Each of the two belt sprockets on a conveyor's drive shaft needs a hub. The sprocket is a flat disc of 450 HB wear steel, 12 mm thick with a bore of 44.

Measure outward from the shoulder on the shaft, where the hub stops. The shaft's seat is 30 mm thick. Its key, 8 × 7 × 36, is centred at 21 and stands 3 mm out of the shaft. The sprocket must lie between 30 and 42, and the casing's wall is at 61. Scraper bars pass 31 mm from the axis.

Both sprockets have to be in step, tooth for tooth. The shaft's two keys are in line, and the two hubs face opposite ways. The overload clutch lets through 180 Nm, and in a one-sided jam a single hub takes it all, in either direction. Chips and emulsion surround it. Plan for 400 a year, two per machine.

S355 is strong enough for the key and, with preheat, welds to the wear steel. The hub is turned, 42 mm long and 52 across, which leaves at least 5 to the bars.

Its outer 12 are stepped down to 43.7. The sprocket slips over this spigot and stops against the step, so it sits square for welding. A chamfer of 2 at the end makes room for the weld.

Welding distorts the bore, so it is reamed to 30 and the keyway broached afterwards. A pin in a tooth gap locates the sprocket for the broach, with that gap in line with the keyway. The same hub can then be turned round for the other side, and both sprockets are in step.

The keyway is 8 wide and 3.3 deep. At 180 Nm the key presses on 2.6 × 28 mm at a radius of 16.3: 180,000 / 16.3 / 73 = 150 MPa, well within S355. An M6 set screw over the key keeps the hub from sliding; the wall there gives it 7.7 of thread.

The part in FreeCAD (millimetres):

```python
"""Sprocket hub. Reamed and broached after its sprocket is welded on. A pin in the tooth gap in line with the keyway locates it for the broach, which puts both sprockets in step.
x runs outward along the shaft from the hub's middle; the shaft's shoulder is at x = -21."""

import FreeCAD as App
import Part
from FreeCAD import Vector

SPROCKET_T = 12
SPROCKET_BORE = 44
WELD_GAP = 0.3
SHAFT_D = 30
KEY_W = 8
HUB_KEY_DEPTH = 3.3
KEYWAY_R = 0.5
HUB_D, HUB_L = 52, 42

SPROCKET_SEAT = SPROCKET_BORE - WELD_GAP
# (along, radius), with the chamfers drawn in
SPROCKET_HUB = [
    (-HUB_L / 2 + 1, SHAFT_D / 2),
    (-HUB_L / 2, SHAFT_D / 2 + 1),
    (-HUB_L / 2, HUB_D / 2 - 1),
    (-HUB_L / 2 + 1, HUB_D / 2),
    (HUB_L / 2 - SPROCKET_T, HUB_D / 2),
    (HUB_L / 2 - SPROCKET_T, SPROCKET_SEAT / 2),
    (HUB_L / 2 - 2, SPROCKET_SEAT / 2),
    (HUB_L / 2, SPROCKET_SEAT / 2 - 2),
    (HUB_L / 2, SHAFT_D / 2 + 1),
    (HUB_L / 2 - 1, SHAFT_D / 2),
]


def keyway(bore, rim):
    """On top of a bore along X, with an M6 set screw over the key."""
    top = bore / 2 + HUB_KEY_DEPTH
    slot = Part.makeBox(2 * rim, KEY_W, top, Vector(-rim, -KEY_W / 2, 0))
    corners = [e for e in slot.Edges
               if e.CenterOfMass.z > top - 0.01 and abs(e.CenterOfMass.y) > KEY_W / 2 - 0.01]
    slot = slot.makeFillet(KEYWAY_R, corners)
    screw = Part.makeCylinder(6 / 2, rim / 2, Vector(0, 0, bore / 2))
    return slot.fuse(screw)


points = [Vector(x, r, 0) for x, r in SPROCKET_HUB]
profile = Part.Face(Part.makePolygon(points + points[:1]))
hub = profile.revolve(Vector(0, 0, 0), Vector(1, 0, 0), 360)
hub = hub.cut(keyway(SHAFT_D, HUB_D))  # keyed hub 30

result = hub.removeSplitter()
Part.show(result)
```
